Small photoelectric sensors stand on the steel floor inside a conveyor deck. Some look sideways through a slot, others look up, and one bracket should suit them all.

- Sensor: 11 deep, 20 wide, 31 high, 15 g. Two 3.4 holes run through its depth, 24 apart, one above the other.
- Its middle must stand 37 above the floor, to within about 1 mm.
- The floor has two M4 threads, 11 apart, in a line 18 behind the sensor's back.
- Screws are reached from above and from the sensor's front. There is no room for nuts.
- A cover closes the space 94 above the floor.
- Dry, indoors, with light vibration.
- Three per vehicle: 600 a year.

With 15 g to carry, the threads decide the sheet and not the load. I take 3 mm DC01, which gives M3 six turns, and make a plain angle with one bend, zinc-plated.

The upright is 56 high. The threads sit at 25 and 49, which puts the sensor's middle at 37 and leaves 7 above the upper one. At 22 wide it backs the whole sensor.

The foot runs backwards for 26, away from the sensor, so a driver reaches its screws from above. The bend ends 6 from the sensor's back, and the M4 heads begin at 14.5, so they sit flat. The foot's holes are 4.5, which allows 0.25 of adjustment each way.

The upright's front is flat and bare, so it takes a side-view or a top-view sensor alike. Both stand upright on the same two threads. A side-view sensor can't be turned to look up, as its holes would then lie side by side, where the bracket has none.

The part in CadQuery (millimetres):

```python
"""Sensor bracket."""

import cadquery as cq

CLEAR = {3: 3.4, 4: 4.5, 5: 5.5, 6: 6.6, 8: 9}
BRACKET = 3
EYE_HOLES = 24
EYE_UP = 37
EYE_BRACKET = (26, 22, 56)


def grid(dx, dy, at=(0, 0)):
    """The corners of a rectangle dx by dy, or a pair if one of them is 0."""
    return [(at[0] + x, at[1] + y) for x in sorted({-dx / 2, dx / 2}) for y in sorted({-dy / 2, dy / 2})]


EYE_SCREWS = grid(0, 11, (-EYE_BRACKET[0] + 8, 0))


def angle(foot, height, t, width):
    """An angle whose outer corner is the origin: upright along +z, foot along +x (or -x if negative)."""
    side = t if foot > 0 else -t
    return (
        cq.Workplane("XZ")
        .moveTo(foot, 0)
        .lineTo(2 * side, 0)
        .tangentArcPoint((0, 2 * t), relative=False)
        .lineTo(0, height)
        .lineTo(side, height)
        .lineTo(side, 2 * t)
        .tangentArcPoint((2 * side, t), relative=False)
        .lineTo(foot, t)
        .close()
        .extrude(width / 2, both=True)
    )


foot, width, height = EYE_BRACKET
eye_bores = cq.Workplane("YZ").pushPoints(grid(0, EYE_HOLES, (0, EYE_UP))).circle(3 / 2).extrude(-BRACKET)
screw_bores = cq.Workplane("XY").pushPoints(EYE_SCREWS).circle(CLEAR[4] / 2).extrude(BRACKET)

result = angle(-foot, height, BRACKET, width).cut(eye_bores).cut(screw_bores)
```
